- Outer wall of a driverless truck's body on one side, with half of its low front skirt. Datum: x = 0 at the fork heel, y outward from the centre line, z from the floor.
- Stands on a base plate, top at z = 68, that reaches y = 412, its rear corner cut off from x = 55, y = 382 to x = 97, y = 412; steps over the outer half of a leg 90 wide at y = 257.5, top at z = 75.
- Welded to the mast's rear face (x = 60, y = 230 to 275), to the mast's cap (z = 1,260 to 1,270, out to y = 390), to a 25 mm bar at x = 83, z = 1,240, and to the skirt's other half at y = 0. The body's top is at z = 1,280.
- A rear panel on the mast's rear face reaches y = 254.5.
- A removable cover tucks in behind it. Its outer faces are at y = 389 and x = 406, with a 78 mm corner cut at 45°. Its edges are at x = 233 (262 below z = 395), and at z = 242 (side) and 211 (front). A notch in the middle of its front edge rises to z = 267, from y = 148 at its foot to 92 at its top; the wall of the drive's box stands behind it, at x = 403. From z = 1,147 up, a cap with the same outer faces has its edge at x = 166.
- M5 screws for a hood at y = 37, z = 140 and 180; a wheel key passes at y = 0, z = 146.
- A 40 × 95 opening at x = 188, z = 607, with a round tab of 7 mm radius standing into each end. A blank of that outline, 0.5 mm smaller all round, is welded in.
- A hand control hangs by its magnet near x = 146, z = 1,060.
- Air must enter low down. The lift's plates slide behind this wall, their outer faces at y = 220. 100 a year.

The magnet needs a magnetic wall, and the edges are welded, so this is S235 sheet. At 5 mm it also takes the hood's M5 threads directly. One laser-cut blank with three folds makes rear return, side, 45° corner and front, with no seam on the outside corner. The bar's hole ends 5 mm from the rear fold, which pulls it oval; at the bar's own 25 mm it would have no clearance for that. It is 26 mm, and the weld fills the gap.

The outer faces stand at y = 395 and x = 412. The inner ones then clear the cover by 1 mm. The plate's edges overlap the cover by 10 mm: x = 243 along the side and 272 below z = 400, z = 252 and 221 along the skirt. The step at z = 400 overlaps by 5 mm. At the cover's notch, within y = 138, the two do not overlap; the wall of the drive's box closes the gap. The rear return's inner face lies at x = 60, flat on the mast for its weld. The fold beside it overhangs the base plate's cut corner by up to 7 mm, and is not welded there.

The return ends at y = 256, over the leg and 1.5 mm from the rear panel. Its notch, 48.5 mm wide, is open to that edge; it leaves 2 mm at the leg's outer side and rests on the leg's top. Four slots, 125 mm long, admit air between z = 269 and 383. None is over 20 mm high, since a higher one lets a hand in: behind a slot over 20 mm high and 65 long, ISO 13857 asks for 850 mm to a moving part, and the lift's plates slide 170 mm behind this wall. For 20 mm, 120 mm is enough. The key's hole is 26 mm across; half of it is cut in this plate's edge, since the skirt's seam runs through it.

CAD program (CadQuery, mm):

```python
"""Near side plate. Outward is -y here: the brief's y = 395 is y = -395."""

import math
import cadquery as cq

FORK_W = 170
FORK_SPREAD = 685
FORK_Y = (FORK_SPREAD - FORK_W) / 2
LEG_NECK = 90
LEG_T = 50
LEG_Z = 25
LEG_TOP = LEG_Z + LEG_T
BASE_T = 40
BASE_Z = 28
BASE_NOSE = 515
BASE_TOP = BASE_Z + BASE_T
BODY_X, BODY_HALF, BODY_FRONT, BODY_CORNER, BODY_TOP, SIDE_T = 55, 395, 412, 81.5, 1280, 5
RETURN_Y = 256
SKIRT_SIDE_Z, SKIRT_FRONT_Z = 252, 221
SIDE_EDGE, SIDE_NECK, VENT_EDGE, VENT_TOP = 243, 185, 272, 400
VENT_X, VENT_Z, VENT_L = 177, 326, 125
VENT_SLOTS = [(-47, 20), (-17, 17), (17, 17), (47, 20)]  # rise and height; over 20 high, a hand reaches the lift's plates (ISO 13857)
VENT_HOLES = (143, 60)
HATCH_X, HATCH_Z, HATCH_W, HATCH_H = 188, 607, 40, 95
STAY_X, STAY_Z, STAY_D = 83, 1240, 25
HOOD_BOLT_Y, HOOD_BOLT_ZS = 37, (140, 180)
WHEEL_D = 230
AXLE_Z = WHEEL_D / 2
WHEEL_BOLT_R, KEY_HOLE = 31, 26  # steered to 90 degrees, the wheel's top screw faces a hole behind the hood


def outline(*corners):
    """A polygon of (x, y) corners; (x, y, r) is a rounded one."""
    points = [c[:2] for c in corners]
    sketch = cq.Sketch().polygon([*points, points[0]])
    for x, y, radius in (c for c in corners if len(c) == 3):
        sketch = sketch.vertices(cq.selectors.NearestToPointSelector((x, y, 0))).fillet(radius).reset()
    return sketch


def inset(points, distance):
    """The line of points, moved to its left."""
    normals = [cq.Vector(a[1] - b[1], b[0] - a[0], 0).normalized() for a, b in zip(points, points[1:])]
    pairs = zip([normals[0], *normals], [*normals, normals[-1]])
    return [(cq.Vector(*p, 0) + (m + n) * (distance / (1 + m.dot(n)))).toTuple()[:2] for p, (m, n) in zip(points, pairs)]


def folded(points, thickness, radius):
    """Section of a folded sheet: its outer face runs through points and turns left; radius is inside."""
    inner = inset(points, thickness)
    outside = [points[0], *[(x, y, radius + thickness) for x, y in points[1:-1]], points[-1]]
    inside = [inner[0], *[(x, y, radius) for x, y in inner[1:-1]], inner[-1]]
    return outline(*outside, *reversed(inside))


def hatch_outline(gap):
    return (
        cq.Sketch()
        .rect(HATCH_W - 2 * gap, HATCH_H - 2 * gap)
        .vertices()
        .fillet(10 - gap)
        .reset()
        .push([(0, -(HATCH_H - 8) / 2), (0, (HATCH_H - 8) / 2)])  # a round tab stands into each end
        .circle(7 + gap, mode="s")
        .reset()
    )


def side_plate():
    """Rear return, side, corner and half of the skirt's front, on the hand control's side."""
    plan = [(BODY_X, -RETURN_Y), (BODY_X, -BODY_HALF), (BODY_FRONT - BODY_CORNER, -BODY_HALF), (BODY_FRONT, BODY_CORNER - BODY_HALF), (BODY_FRONT, 0)]
    corner, bend = math.dist(plan[2], plan[3]), 6
    plate = (
        cq.Workplane("XY", origin=(0, 0, BASE_TOP))
        .placeSketch(folded(plan, SIDE_T, SIDE_T))
        .extrude(BODY_TOP - BASE_TOP)
    )

    edge = outline((0, 0), (BASE_NOSE, 0), (BASE_NOSE, SKIRT_SIDE_Z),
                   (plan[2][0] - bend, SKIRT_SIDE_Z), (VENT_EDGE, 277), (VENT_EDGE, VENT_TOP, 10),
                   (SIDE_EDGE, VENT_TOP), (SIDE_EDGE, 1140), (SIDE_NECK, 1238, 20), (SIDE_NECK, BODY_TOP, 12), (0, BODY_TOP))
    plate = plate.intersect(cq.Workplane("XZ").placeSketch(edge).extrude(BODY_HALF))

    drop = outline((bend, SKIRT_SIDE_Z), (corner - bend, SKIRT_FRONT_Z),
                   (2 * BODY_HALF, SKIRT_FRONT_Z), (2 * BODY_HALF, VENT_TOP), (bend, VENT_TOP))
    wall = cq.Plane(origin=(*plan[2], 0), xDir=(1, 1, 0), normal=(1, -1, 0))  # the corner's outer face
    plate = plate.cut(cq.Workplane(wall).placeSketch(drop).extrude(-BODY_HALF))

    side = cq.Workplane("XZ", origin=(0, -BODY_HALF, 0))
    for rise, height in VENT_SLOTS[1:]:
        plate = plate.cut(side.pushPoints([(VENT_X, VENT_Z + rise)]).slot2D(VENT_L, height).extrude(-SIDE_T))
    rise, height = VENT_SLOTS[0]
    left, right = VENT_X - VENT_L / 2, VENT_X + VENT_L / 2
    low, high = VENT_Z + rise - height / 2, VENT_Z + rise + height / 2
    lowest = outline((left, low, height / 2), (right, low, height / 2), (right, high, 5), (left, high, 5))  # the lowest slot has square shoulders
    plate = plate.cut(side.placeSketch(lowest).extrude(-SIDE_T))
    vent_holes = (
        cq.Workplane("XZ", origin=(VENT_X, -BODY_HALF, VENT_Z))
        .rarray(*VENT_HOLES, 2, 2)
        .circle(SIDE_T / 2)
        .extrude(-SIDE_T)
    )
    stay_hole = side.pushPoints([(STAY_X, STAY_Z)]).circle(STAY_D / 2 + 0.5).extrude(-SIDE_T)  # the fold beside it pulls it oval
    hatch = cq.Workplane("XZ", origin=(HATCH_X, -BODY_HALF, HATCH_Z)).placeSketch(hatch_outline(0)).extrude(-SIDE_T)
    plate = plate.cut(vent_holes).cut(stay_hole).cut(hatch)

    leg = cq.Workplane("XY", origin=(BODY_X, -FORK_Y, BASE_TOP)).box(4 * SIDE_T, LEG_NECK + 4, 2 * (LEG_TOP - BASE_TOP))  # over the leg
    front = cq.Workplane("YZ", origin=(BODY_FRONT, 0, 0))
    hood_bolts = front.pushPoints([(-HOOD_BOLT_Y, z) for z in HOOD_BOLT_ZS]).circle(5 / 2).extrude(2 * SIDE_T, both=True)
    key_hole = front.pushPoints([(0, AXLE_Z + WHEEL_BOLT_R)]).circle(KEY_HOLE / 2).extrude(2 * SIDE_T, both=True)
    return plate.cut(leg).cut(hood_bolts).cut(key_hole)


result = side_plate()
```
